- Task: link a travelling bridge to the drive belt that runs past its end.
- Datum: outer face of the bridge's end plate (y), bridge middle (x), the belt's smooth back (z, up).
- End plate: 8 mm steel, from z = −47 to +25 mm.
- Belt: runs along x, 30 mm wide, centred at y = 72 mm, teeth up.
- Clamp: 130 mm along x, 66 mm across, 12 mm thick, pressed onto the belt from above by M6 × 20 screws on 1.6 mm washers at x = ±40 and y = 48 and 96 mm. A groove takes the belt, so the clamp's lands beside it rest at z = 0; its screw holes are slots that let it shift 4 mm each way along x.
- A frame beam passes at z = −53 mm.
- Load: 1.5 kN along the belt, both ways.
- Dusty shed.
- 120 a year.

The belt's back needs a flat seat at z = 0, and the clamp needs threads under it. A single flat plate, welded by its edge to the end plate, does both.

It is 130 mm wide, like the clamp, and 106 mm long, so it ends 1 mm past the clamp's outer edge. The belt pulls 72 mm from the weld: 108 N m, but in the plane of the plate, where 130 mm of width keeps the stress near 4 MPa.

The thickness comes from the screws. Below clamp and washer they have 6.4 mm left, and a 10 mm plate takes all of that in four through-tapped M6 holes. It also leaves 43 mm above the frame beam. I have it laser-cut from S235 and tapped. The holes are round; adjustment along the belt is left to the clamp.

The model, in OpenSCAD:

```openscad
// Tongue. The origin is under the plate's middle: 53 mm out from the end plate's face, and 10 mm below the belt's back.

$fn = 96;
eps = 0.01;

function grid(xs, ys) = [for (x = xs, y = ys) [x, y]];
function both(size, middle = 0) = [middle - size, middle + size];

DEPTH = 2100;
TUBE = 150;
POST_Y = (DEPTH - TUBE) / 2;
CLAMP_W = 130;
CLAMP_SPOTS = grid(both(40), both(24));
MEMBER_LENGTH = 1790;
BRIDGE_END_T = 8;
TONGUE_W = CLAMP_W;
TONGUE_H = 106;
TONGUE_T = 10;
TONGUE_R = 3;  // corner radius
TONGUE_Y = MEMBER_LENGTH / 2 + BRIDGE_END_T + TONGUE_H / 2;
TONGUE_HOLE_D = 6;  // tapped
TONGUE_HOLES = [for (p = CLAMP_SPOTS) [p.x, p.y + POST_Y - TONGUE_Y]];

// Holes down through a plate.
module through(t, d, spots) {
    for (p = spots)
        translate([p.x, p.y, -eps])
            cylinder(d = d, h = t + 2 * eps);
}

// A plate about the origin, on z = 0, with round corners.
module pad(w, h, r, t) {
    linear_extrude(t)
        offset(r = r)
            square([w - 2 * r, h - 2 * r], center = true);
}

difference() {
    pad(TONGUE_W, TONGUE_H, TONGUE_R, TONGUE_T);
    through(TONGUE_T, TONGUE_HOLE_D, TONGUE_HOLES);
}
```
